A crane's lifting carriage has one of these along each side, 80 a year in all. Measured from its rear end, a post with a foot of 152.4 x 88.9 mm stands on the first 152 mm of its top face and holds it up. A leg of 88.9 mm square tube joins its front end at 1,278 mm. Stools at 295 and 1,149 mm carry the track on which a loaded shuttle rolls off sideways; each presses down with up to 8.5 kN. The front stool may sink 3 mm at most, because wheels cross a gap there. A locking-pin unit sits centred at 622 mm, with four M8 screws spaced 84 mm along and 40 mm across. The slab comes within 410 mm of the top face.

I treat the beam as held only by the rear post and ignore any help from the front leg. The two stools then bend it with 8.5 kN x (0.143 + 0.997) m = 9.7 kN·m at the post's front face.

A rectangular tube of 88.9 x 152.4 x 6.35 mm, set on edge, sees about 90 N/mm² and sinks 1.6 mm at the front stool. An 88.9 mm square tube of the same wall would sink about 6 mm, twice what is allowed.

The width matches the post and the leg, so their walls line up for welding. The tube is sawn square to 1,278.4 mm. Four M8 threads for the pin unit are cut straight into the 6.35 mm top wall, as no nut could be reached inside.

The model, in build123d:

```python
"""Side beam. z runs forward from its rear end, and its top face looks toward +y."""

from build123d import *

def grid(us, vs):
    return [(u, v) for u in us for v in vs]


def corners(u, v):
    return grid((u, -u), (v, -v))


X, Y, Z = Vector(1, 0, 0), Vector(0, 1, 0), Vector(0, 0, 1)
T6 = 6.35
TUBE_XL = (88.9, 152.4, T6)
LOAD_X = 800
BACK_X = 230
FRONT_X = 1356
POST_X = BACK_X - TUBE_XL[1]
STOP_PIN_X = -100
STOP_PIN_BOLTS = corners(42, 20)


def on(point, axis=Z, along=None):
    """A place at point, with its z on axis and its x on along."""
    return Plane(point, x_dir=along or (Y if abs(axis.X) > 0.9 else X), z_dir=axis).location


def hollow(width, height, wall):
    """A rectangular hollow section."""
    with BuildSketch() as sketch:
        RectangleRounded(width, height, 2 * wall)
        RectangleRounded(width - 2 * wall, height - 2 * wall, wall, mode=Mode.SUBTRACT)
    return sketch.sketch


def plate(sketch, thickness, z=0, mode=Mode.ADD):
    extrude(Plane.XY.offset(z) * sketch, thickness, dir=Z, mode=mode)


def drill(diameter, places=((0, 0),), depth=None):
    with Locations(*places):
        Hole(diameter / 2, depth)


with BuildPart() as beam:
    plate(hollow(*TUBE_XL), FRONT_X - POST_X)
    drill(8, [on((v, TUBE_XL[1] / 2, LOAD_X + STOP_PIN_X + u - POST_X), Y) for u, v in STOP_PIN_BOLTS], 10)

result = beam.part
```
